This plate is the backbone of a small racing quadcopter; it carries everything else. We need 300 a year, at no more than 110 g each.

Datum: the centre of the top face, x forward, y left.
- Motors at (±66.1, ±81.6): M3 holes on a 16 or 19 mm circle. A 3.8 mm screw head hangs 1.8 mm below each motor's foot.
- Between each motor and the body lies a flat speed controller on a 37 x 17.4 mm pad. It sheds 10 W into this plate.
- Circuit boards: M3 on a 30.5 mm square about the centre.
- Posts, M3 from below: (73, ±14.5), (32, ±13), (-27, ±16), (-69.5, ±9.5).
- Two upright camera plates stand in it at (57.5, ±14.55), with tabs 8.5 mm long in x, 1.5 mm thick and 3.8 mm deep.

Each motor lifts with 13 N and twists with up to 0.15 N m. It flies outdoors and crashes often.

The plate must be stiff, light and a heat sink. That points to 7075-T6, routed from 4 mm sheet and anodised black. The 4 mm also holds the 3.8 mm tabs without letting them through.

Each arm tapers from 20.4 mm at the root to 17.4 mm at the neck, so the 17.4 mm pad lies wholly on metal. Pockets 3.2 mm deep in the underside leave a 0.8 mm floor and remove about 50 g, for an estimated 99 g. The top stays flat for the controllers.

The rails beside the pockets widen toward the root. There, 13 N at 73 mm gives 27 MPa, little more than at the neck.

At each motor, four radial slots 3.2 mm wide accept both hole circles, and a 7 mm hole clears the hanging screw head. The tab slots are 1.7 mm wide with round ends, as the cutter leaves them.

The part in build123d (millimetres):

```python
"""Base plate. z = 0 is its underside; the brief's datum, on the top face, lies at z = 4."""

import math
from build123d import *

WHEELBASE = 210
DIAGONAL_ANGLE = 51  # from the nose to a motor
ARM_ANGLE = 47  # the arms do not point at the centre
ARM_W, NECK_W, NECK_X, ROOT_X = 20.4, 17.4, -25, -82  # it tapers from the root to the neck before the pad
BASE_T = 4
SIDE_T = 1.5
MOTOR_X = WHEELBASE / 2 * math.cos(math.radians(DIAGONAL_ANGLE))
MOTOR_Y = WHEELBASE / 2 * math.sin(math.radians(DIAGONAL_ANGLE))
CORNERS = [(1, -1), (1, 1), (-1, 1), (-1, -1)]  # front right, front left, rear left, rear right
SIDES = (-1, 1)
NOSE_POST, CAGE_POST, MID_POST, TAIL_POST = (73, 14.5), (32, 13), (-27, 16), (-69.5, 9.5)
M3_CLEAR = 3.2
BODY_HALF, NOSE_X, TAIL_X = 17.3, 76.3, -73.3
ROOT_R, CROTCH_R = 9.5, 6
PAD = [(NECK_X, NECK_W / 2, 6), (-7, 15, 5), (0, 14, 15), (6.8, 14.8, 3), (14.3, 9.3, 3)]
PAD_END = (13.4, 0, 30)
MOTOR_PCD, MOTOR_PCD_WIDE, PAD_RELIEF = 16, 19, 7  # M3 motor patterns 16 and 19
STACK_PITCH = 30.5  # M3 flight controller pattern
BASE_WINDOW = [(3, 0, 1.5), (12, -8, 1.5), (12, 8, 1.5)]  # four round the centre
BRACKET_SLOT = (55, 5.5, 9, 2.6)  # x, y, length, width, for a camera's own bracket
POCKET_FLOOR, POCKET_R = 0.8, 2.2
ARM_POCKETS = [[(-75, 4), (-26, 6.8)], [(-24.5, 7), (-11, 11.4)]]  # x from the motor's axis, half width
CROTCH_POCKET = [(15.5, 9.5), (23, 5.5)]
BODY_POCKETS = [[(74.3, 9.5), (66, 12), (48.5, 12)], [(47, 15.3), (38.5, 15.3), (36, 8)], [(34.5, 8.5), (17, 9)],
                [(-17, 9), (-33, 11.5)], [(-34.5, 15), (-44, 15.3), (-50, 13.2)], [(-51.5, 12.6), (-57, 10.7), (-65.5, 10.7)]]
SIDE_Y = 14.55  # middle of a camera side plate
TAB_W = 8.5
TAB_PLAY = 0.2
TAB_SLOT = (TAB_W - 0.6, SIDE_T + TAB_PLAY)  # between its ends' centres, and across
BASE_TAB_X = 57.5


def both_sides(point):
    return [(point[0], side * point[1]) for side in SIDES]


def mirrored(half):
    """The other half of an outline, in running order."""
    return [(x, -y, r) for x, y, r in reversed(half)]


def outline(corners):
    """A face from (x, y, radius) corners."""
    with BuildSketch() as shape:
        Polygon(*[corner[:2] for corner in corners], align=None)
        for x, y, radius in corners:
            if radius:
                fillet(shape.vertices().sort_by_distance((x, y, 0))[0], radius)
    return shape.sketch


def arm(sx, sy):
    """On the plate's underside at a motor's axis, x outward along the arm."""
    turn = math.atan2(sy * math.sin(math.radians(ARM_ANGLE)), sx * math.cos(math.radians(ARM_ANGLE)))
    return Pos(sx * MOTOR_X, sy * MOTOR_Y) * Rot(0, 0, math.degrees(turn))


def arm_half(x):
    return (NECK_W + (ARM_W - NECK_W) * (x - NECK_X) / (ROOT_X - NECK_X)) / 2


def placed(location, *point):
    return tuple((location * Pos(*point)).position)


STACK_HOLES = [(sx * STACK_PITCH / 2, sy * STACK_PITCH / 2) for sx, sy in CORNERS]
DECK_POSTS = both_sides(CAGE_POST) + both_sides(MID_POST) + both_sides(TAIL_POST)
LEG_ANGLES = (45, 135, 225, 315)


def base_pockets():
    """Each pocket in the base's underside: its place, and its corners about that place's x axis."""
    groups = [(arm(*corner), ARM_POCKETS) for corner in CORNERS] + [(Rot(0, 0, 90 * side), [CROTCH_POCKET]) for side in SIDES] + [(Pos(), BODY_POCKETS)]
    halves = [(place, [(x, y, POCKET_R) for x, y in half]) for place, pockets in groups for half in pockets]
    return [(place, half + mirrored(half)) for place, half in halves]


fore, aft = ([Vector(placed(arm(1, 1), x, side * arm_half(x))) for x in (ROOT_X, NECK_X)] for side in SIDES)
root_x = fore[0].X + (fore[1].X - fore[0].X) * (BODY_HALF - fore[0].Y) / (fore[1].Y - fore[0].Y)
crotch_y = aft[0].Y - (aft[1].Y - aft[0].Y) * aft[0].X / (aft[1].X - aft[0].X)
pad = [(*placed(arm(1, 1), u, v)[:2], r) for u, v, r in [(u, -v, r) for u, v, r in PAD] + [PAD_END] + PAD[::-1]]
front_arm = [(root_x, BODY_HALF, ROOT_R)] + pad
rear_arm = [(-x, y, r) for x, y, r in reversed(front_arm)]
tail = [(-45, BODY_HALF, 10), (-57, 12.5, 20), (TAIL_X, 13.3, 4)]
half = [(NOSE_X, BODY_HALF + 0.5, 3.5), (62, BODY_HALF, 60)] + front_arm + [(0, crotch_y, CROTCH_R)] + rear_arm + tail
with BuildPart() as plate:
    with BuildSketch():
        add(outline(half + mirrored(half)))
        with PolarLocations(0, 4):
            add(outline(BASE_WINDOW), mode=Mode.SUBTRACT)
        with Locations(*[arm(*corner) for corner in CORNERS]):
            Circle(PAD_RELIEF / 2, mode=Mode.SUBTRACT)
            with PolarLocations((MOTOR_PCD + MOTOR_PCD_WIDE) / 4, len(LEG_ANGLES), LEG_ANGLES[0]):
                SlotCenterToCenter((MOTOR_PCD_WIDE - MOTOR_PCD) / 2, M3_CLEAR, mode=Mode.SUBTRACT)
        with Locations(*both_sides((BASE_TAB_X, SIDE_Y))):
            SlotCenterToCenter(*TAB_SLOT, mode=Mode.SUBTRACT)
        with Locations(*both_sides(BRACKET_SLOT)):
            SlotOverall(*BRACKET_SLOT[2:], mode=Mode.SUBTRACT)
    extrude(amount=BASE_T)
    with BuildSketch():
        for place, corners in base_pockets():
            with Locations(place):
                add(outline(corners))
    extrude(amount=BASE_T - POCKET_FLOOR, dir=(0, 0, 1), mode=Mode.SUBTRACT)
    with Locations(*both_sides(NOSE_POST), *DECK_POSTS, *STACK_HOLES):
        Hole(M3_CLEAR / 2)

result = plate.part
```
